Our pedal-operated sheet folder stands on two uprights and a front foot. We need the member that joins each upright to that foot; the two also tie the uprights together near the floor.

The uprights' inner faces are 640 mm from the machine's middle and run from 25 to 165 mm behind the bend line. The foot is an 8 mm steel plate on the floor, and the two members should meet over it on the middle, 279 mm ahead of the bend line.

The pedal's yoke moves just in front, 14 to 74 mm above the floor when trodden. Its rear face runs straight across, 300 mm ahead, and from 96 mm out sweeps back at 28.5°.

Reckon on 850 N at the front foot when someone treads hard, shared by both members. Floors may be damp and unheated. Quantity: 1,000 a year, two per machine.

A straight member from the foot to each upright gives a V. I sweep it at 28.5°, parallel to the pedal's yoke and 49 mm from it; at the middle, 4 mm remain. It meets the upright 68 mm behind the bend line, well within its side.

Each takes 425 N. As a cantilever from the upright, 728 mm long, that is 309 N m at most. Box tube of 60 x 30 x 3 mm has a section modulus of about 7,060 mm³, so the stress is 44 N/mm². The 60 mm side stands upright, because the load is vertical; laid flat, the tube would bend three times as far.

Both ends are sawn at 28.5° and parallel. One cut lies flat on the upright, the other meets its partner on the machine's middle. The same piece, turned over, serves the other side. S235 tube is cheap, needs only the saw, and welds to upright and plate. Paint protects it.

The model, in build123d:

```python
"""Base tube, drawn along x with z up.

The origin is on the tube's axis at the machine's middle, 279 mm ahead of the bend line and 38 mm above the floor.
In the machine the right-hand tube is swung 28.5° to the rear about z."""

import math
from build123d import *

UPRIGHT_X = 675
UPRIGHT_W = 70
VEE = 28.5  # sweep of the base tubes and the pedal's yoke
TUBE_W, TUBE_H, TUBE_WALL, TUBE_R = 30, 60, 3, 4.5
BASE_TUBE_L = (UPRIGHT_X - UPRIGHT_W / 2) / math.cos(math.radians(VEE))


def polar(length, degrees, start=(0, 0)):
    return (start[0] + length * math.cos(math.radians(degrees)), start[1] + length * math.sin(math.radians(degrees)))


def box_section(w, h, wall=TUBE_WALL, r=TUBE_R, plane=Plane.XY):
    with BuildSketch(plane) as section:
        RectangleRounded(w, h, r)
        RectangleRounded(w - 2 * wall, h - 2 * wall, r - wall, mode=Mode.SUBTRACT)
    return section.sketch


length = BASE_TUBE_L
start = -VEE
end = -VEE

with BuildPart() as tube:
    extrude(box_section(TUBE_W, TUBE_H, plane=Plane.YZ.offset(-TUBE_W)), length + 2 * TUBE_W)
    split(bisect_by=Plane((0, 0, 0), z_dir=(*polar(1, start), 0)), keep=Keep.TOP)
    split(bisect_by=Plane((length, 0, 0), z_dir=(*polar(1, end), 0)), keep=Keep.BOTTOM)

result = tube.part
```
